Prizes won in a claw crane fall 640 mm down a sheet-steel chute and must land on a smooth bottom, from which the player takes them. This piece is that bottom. Taking the inner face of the cabinet's front panel as datum, the chute's rear wall is 387.3 mm behind it, and the side walls stand 337.6 mm apart. The landing surface lies 13 mm above the lower edge of the chute walls. Allow for a prize of 0.5 kg, which lands with about 3 J. Hands sweep over the surface, indoors. Volume is 200 a year.

A flat sheet would give the welder only an edge to join, and would flex when a prize lands. So the bottom is a shallow tray turned upside down, with a rim folded down on all four sides.

The rims are 13 mm deep and end level with the chute walls. They lie flat against the walls and the front panel, where they are welded, and they stiffen every edge. Since they point down, the top has no lip to catch a toy or a finger.

It is 1.5 mm DC01 steel, laser cut and bent, and powder coated with the welded base. Each rim stops 4 mm short of the next side's outer face. That leaves a small open notch at each corner, so the four bends don't run into each other and no corner needs welding.

The model, in FreeCAD:

```python
"""Chute floor. x runs from the cabinet's middle, y from the front panel's outer face (its inner face is at y = 1.5), z from the landing surface up."""

import math
import FreeCAD as App
import Part
from FreeCAD import Vector

THIN = 1.2
SHEET = 1.5
CHUTE_X, CHUTE_Y, CHUTE_Z, BIN_Z = (-372, -32), 390, 127, 140  # outer faces of the chute's side walls and rear wall; heights of the walls' lower edge and of the landing surface above the ground


def channel(u0, u1, base, rim, thickness):
    """Section (x, z) of a U: its back outside at z = base, its legs reaching down to rim. Inside radius: one thickness."""
    inside, outside = thickness, 2 * thickness
    c0, c1, v = u0 + outside, u1 - outside, base - outside  # centres of the bends

    def line(a, b):
        return Part.LineSegment(Vector(a[0], 0, a[1]), Vector(b[0], 0, b[1])).toShape()

    def bend(a, middle, b):
        return Part.Arc(*[Vector(p[0], 0, p[1]) for p in (a, middle, b)]).toShape()

    far, near = outside * math.sqrt(0.5), inside * math.sqrt(0.5)
    return Part.Face(Part.Wire([
        line((u0, rim), (u0, v)),
        bend((u0, v), (c0 - far, v + far), (c0, base)),
        line((c0, base), (c1, base)),
        bend((c1, base), (c1 + far, v + far), (u1, v)),
        line((u1, v), (u1, rim)),
        line((u1, rim), (u1 - thickness, rim)),
        line((u1 - thickness, rim), (u1 - thickness, v)),
        bend((u1 - thickness, v), (c1 + near, v + near), (c1, base - thickness)),
        line((c1, base - thickness), (c0, base - thickness)),
        bend((c0, base - thickness), (c0 - near, v + near), (u0 + thickness, v)),
        line((u0 + thickness, v), (u0 + thickness, rim)),
        line((u0 + thickness, rim), (u0, rim)),
    ]))


def relief(thickness):
    """How far a flange stops short of the next flange's outer face."""
    return 2 * thickness + 1


(left, right), back, rim, gap = (CHUTE_X[0] + THIN, CHUTE_X[1] - THIN), CHUTE_Y - THIN, CHUTE_Z - BIN_Z, relief(SHEET)

# side flanges
section = channel(left, right, 0, rim, SHEET)
section.translate(Vector(0, SHEET + gap, 0))
sides = section.extrude(Vector(0, back - SHEET - 2 * gap, 0))

# front and rear flanges
section = channel(SHEET, back, 0, rim, SHEET)
section.rotate(Vector(0, 0, 0), Vector(0, 0, 1), 90)
section.translate(Vector(left + gap, 0, 0))
ends = section.extrude(Vector(right - left - 2 * gap, 0, 0))

floor = sides.fuse(ends).removeSplitter()

result = floor
Part.show(result)
```
